- Job: cover one half of the electrics in the base of a benchtop robot, and come out to the rear for service while everything else stays in place.
- Datum: the base's centre plane (x), its front edge (y) and the deck surface (z).
- Side grooves: 2.5 mm high, with walls at x = 56 and x = 248. Their lips reach over the cover to x = 61 and x = 245.
- Supports 2 mm below the deck surface: cross members at y = 0 to 29, 211 to 249 and 430 to 468.
- Rear panel: outer face at y = 520, with M4 threads at x = 90 and 214, 12 mm below the surface. Other screw heads on it begin 20 mm below the surface.
- Load: a hand leaning with 100 N.
- Earth: mains parts lie under the cover, so its screws bond it to the earthed rear panel, on faces masked from paint.
- Indoor bench, with drips of adhesive and solder.
- 400 a year.

The cover has to slide, so everything that holds it sits at its edges or its rear end.

- **Sheet:** 2 mm steel, laser-cut, bent once and powder-coated. Two coats of 0.07 mm make it 2.14 mm, which still slides in a 2.5 mm groove.
- **Width:** 191 mm, from x = 56.5 to 247.5. That leaves 0.5 mm to each groove wall and keeps 4.5 and 2.5 mm under the lips.
- **Stiffness:** between supports 182 mm apart, a strip 100 mm wide sags 100 x 182³ / (48 x 210,000 x 66.7) = 0.9 mm under the hand. No ribs are needed, and a flat sheet can slide.
- **Rear flange:** 19 mm deep, lapping over the panel's outer face. It stops the cover at the right depth and ends above the other screw heads.
- **Fixing:** two 4.5 mm holes, 124 mm apart. With those two screws out, the cover is free.
- **Earth:** powder coat insulates, so a spot 10 mm across is masked round each hole on the flange's outer face. The 7.6 mm screw heads bear there on bare steel.

The part in build123d (millimetres):

```python
"""Deck. One half of the deck, and the cover of the electrics: with two screws out, it is drawn off to the rear.

The solid's x starts at the cover's own middle, 152 mm from the base's centre plane; y and z start at the brief's datum.
"""

import math
from typing import NamedTuple
from build123d import *

NY = (0, -1, 0)
SIDES = (1, -1)
STANDING = (Align.CENTER, Align.CENTER, Align.MIN)
CLEAR = {3: 3.4, 4: 4.5, 5: 5.5, 6: 6.6, 8: 9}  # ISO 273, medium
CORE = {3: 2.5, 4: 3.3, 5: 4.2, 6: 5, 8: 6.8}


class Holes(NamedTuple):
    """Like holes: their mouths, the way into the metal, and their sizes."""

    places: list
    way: tuple
    d: float
    depth: float
    kind: str = "drilled"
    pilot: float = 0  # drilled depth of a blind thread
    head: float = 0  # diameter of the counterbore or countersink
    sink: float = 0  # depth of the counterbore


def clearance(m, places, way, depth, head=0, sink=0):
    return Holes(places, way, CLEAR[m], depth, head=head, sink=sink)


BASE_W, BASE_D = 500, 520
PLATE, SHEET, BEND_R = 2, 1.5, 1.5  # deck and tray; panels; inside of their bends
RIM_WALL = 2
DECK_GAP_X, DECK_EDGE_X = 56.5, BASE_W / 2 - RIM_WALL - 0.5  # inner and outer edge of a deck half
DECK_W = DECK_EDGE_X - DECK_GAP_X
DECK_FLANGE, DECK_SCREW_X, DECK_SCREW_DROP = 19, 62, 12  # its flange laps over the rear panel
DECK_HOLES = clearance(4, [(s * DECK_SCREW_X, BASE_D + PLATE, -DECK_SCREW_DROP) for s in SIDES], NY, PLATE)


def outline(corners):
    """A flat shape through corners (u, v) or (u, v, radius)."""
    area = sum(a[0] * b[1] - a[1] * b[0] for a, b in zip(corners, corners[1:] + corners[:1]))
    with BuildSketch() as flat:
        Polygon(*[c[:2] for c in corners[:: 1 if area > 0 else -1]], align=None)
        for u, v, radius in (c for c in corners if len(c) == 3):
            fillet(flat.vertices().sort_by_distance((u, v, 0))[0], radius)
    return flat.sketch


def drill(*groups):
    """Cuts groups of holes into the part that is being built."""
    for holes in groups:
        with Locations(*[Plane(place, z_dir=holes.way) for place in holes.places]):
            Cylinder(holes.d / 2, holes.depth, align=STANDING, mode=Mode.SUBTRACT)
            if holes.pilot:
                Cylinder((CORE[holes.d] if holes.kind == "tapped" else holes.d - 0.2) / 2, holes.pilot, align=STANDING, mode=Mode.SUBTRACT)
            if holes.sink:
                Cylinder(holes.head / 2, holes.sink, align=STANDING, mode=Mode.SUBTRACT)
            elif holes.head:
                Cone(holes.head / 2, holes.d / 2, (holes.head - holes.d) / 2, align=STANDING, mode=Mode.SUBTRACT)


def angle_section(leg_u, leg_v, thick=SHEET, radius=BEND_R):
    """Sheet with one square bend; its outer corner is the origin, and the legs' signs give their ways."""
    u, v = math.copysign(thick, leg_u), math.copysign(thick, leg_v)
    return outline([(0, 0, radius + thick), (leg_u, 0), (leg_u, v), (u, v, radius), (u, leg_v), (0, leg_v)])


with BuildPart() as deck:
    with BuildSketch(Plane.YZ):
        with Locations((BASE_D + PLATE, 0)):
            add(angle_section(-BASE_D - PLATE, -DECK_FLANGE, PLATE))
    extrude(amount=DECK_W / 2, both=True)
    drill(DECK_HOLES)

result = deck.part
```
